The free end of a long ball screw turns inside the hollow push rod of an electric cylinder. Something on that end has to keep it from whipping, and has to catch the piston if the end buffer fails.

- The screw is 20 mm across and ends in an M12 thread, 15 mm long, above a square shoulder.
- The push rod's bore is 28.58 mm, steel, and slides 300 mm over the screw's end.
- The piston's threaded nose has a 22 mm bore and an end face 27 mm across. It comes within 6 mm at the end of travel.
- Speed up to 3,000 rpm; force on being caught, 6,440 N.
- Air has to pass as the rod moves.
- It's fitted from the open end, before the push rod goes on. We need 720 a year.

This piece may rub on a steel bore at 3,000 rpm, about 4.4 m/s at its rim, so it is phosphor bronze. It is a plain turned collar, 28.2 mm across, which leaves 0.19 mm all round: enough to turn freely, little enough to limit the screw's whip.

It is 15 mm high to use the whole M12 thread, and it tightens against the screw's shoulder, with thread lock on the thread: a rubbing bore or a caught nose drags on the turning collar and could unscrew it. Being wider than the piston's 22 mm bore, it catches the nose on a ring from 22 to 26.2 mm, where its bevelled edge begins. Less the two holes that is about 154 mm², so 6,440 N presses with 42 MPa.

Two 4 mm holes run through on a 20 mm circle. They take a pin spanner for fitting and afterwards let air by. The screw's 20 mm shoulder covers the inner half of each, so about 13 mm² of them stays open; with the 17 mm² round the rim that is still enough. At 3,000 rpm the screw's 5 mm lead moves the rod at 250 mm/s, and its bore shifts 160 cm³ of air a second. Even through the holes alone that passes at about 12 m/s and holds the rod back by less than 1 N. They leave about 2 mm of metal to the thread and to the rim.

The model, in FreeCAD:

```python
"""Tip stop."""

import FreeCAD as App
import Part
from FreeCAD import Vector

SCREW_END = 12
TIP = (28.2, 15)
TIP_PINS = 20
TIP_PIN_D = 4

d, high = TIP
stop = Part.makeCylinder(d / 2, high)
rims = [e for e in stop.Edges if isinstance(e.Curve, Part.Circle)]
stop = stop.makeChamfer(1, rims)
stop = stop.cut(Part.makeCylinder(SCREW_END / 2, high))
for x in (TIP_PINS / 2, -TIP_PINS / 2):  # for a pin spanner, and to let air by
    stop = stop.cut(Part.makeCylinder(TIP_PIN_D / 2, high, Vector(x, 0, 0)))

result = stop
Part.show(result)
```
